- Cold end of a cryopump's helium cylinder: passes cold from the gas to the panels at under 20 K.
- Datum: floor of the gas space, on the axis, z up.
- From above comes a stainless cylinder tube, 32 mm outside, 30 mm bore, cut to suit and joined permanently.
- A 28.8 mm displacer moves inside; its end travels from z 1 to z 26. Gas leaves it by 3 mm side holes, 11.5 mm above its end.
- Panels are pressed to the underside by four M4 screws on a 47 mm circle from 45°, reaching 13 mm in.
- A 10 mm temperature sensor stands on the upper side at x −24, held by an M4 × 10 screw from below, its head under the panels.
- Must pass a 60 mm opening.
- Helium at 25 bar inside, high vacuum outside. 300 a year.

Heat has to cross from moving gas into metal, so the station is OFHC copper and the gas touches it directly. A sleeve rises from a 58 mm disc, 14 mm thick.

The displacer's side holes reach z 39 at the top of the stroke, so the copper is bare up to there. The gas then sweeps down a 0.7 mm gap between displacer and the 30.2 mm bore. Above it, an 8 mm socket takes the tube for brazing. The sleeve is 36 mm outside; hoop stress is 2.5 × 15.1 / 2.9 = 13 MPa, low enough for copper softened by the furnace.

The disc's thickness gives the panel screws 13 mm of thread in soft metal. The sensor's screw head sits in a 10 mm deep counterbore, leaving a 4 mm floor. Since the panels cover that pocket, a 2 mm side hole vents it to the vacuum. The body is turned, then drilled and tapped.

CAD program (CadQuery, mm):

```python
"""Second station."""

from math import cos, radians, sin
import cadquery as cq


def polar(r, *angles):
    return [(r * cos(radians(a)), r * sin(radians(a))) for a in angles]


def bolt_circle(d, count, start=0):
    return polar(d / 2, *[start + 360 * k / count for k in range(count)])


CLEAR = {4: 4.5, 5: 5.5, 6: 6.6, 8: 9}
COUNTERBORE = {4: 7.5, 5: 9.5}
SLIP = 0.1
BORE_2 = 30
TUBE_2 = 32
STATION_2_D, STATION_2_T, STATION_2_H, STATION_2_BARE = 58, 14, 47, 39
ARRAY_SCREWS = bolt_circle(47, 4, 45)
BULB_X = -24
BULB_SINK = STATION_2_T - 4
BULB_VENT = 2

underside = cq.Workplane(cq.Plane(origin=(0, 0, -STATION_2_T), xDir=(1, 0, 0), normal=(0, 0, -1)))

station = (
    cq.Workplane("XY")
    .circle(STATION_2_D / 2)
    .extrude(-STATION_2_T)
    .faces(">Z")
    .workplane()
    .circle((TUBE_2 + 4) / 2)
    .extrude(STATION_2_H)
    .faces(">Z")
    .workplane()
    .hole(BORE_2 + 2 * SLIP, STATION_2_H)  # the gas washes bare copper
    .faces(">Z")
    .workplane()
    .hole(TUBE_2 + SLIP, STATION_2_H - STATION_2_BARE)
)
station = (
    station.copyWorkplane(underside)
    .pushPoints(ARRAY_SCREWS)
    .hole(4, STATION_2_T)
    .copyWorkplane(underside)
    .pushPoints([(BULB_X, 0)])
    .cboreHole(CLEAR[4], COUNTERBORE[4], BULB_SINK, STATION_2_T)
)

# vents the screw head under the array
vent = (
    cq.Workplane("YZ", origin=(BULB_X, 0, BULB_SINK / 2 - STATION_2_T))
    .circle(BULB_VENT / 2)
    .extrude(-(STATION_2_D + BULB_X))
)

result = station.cut(vent)
```
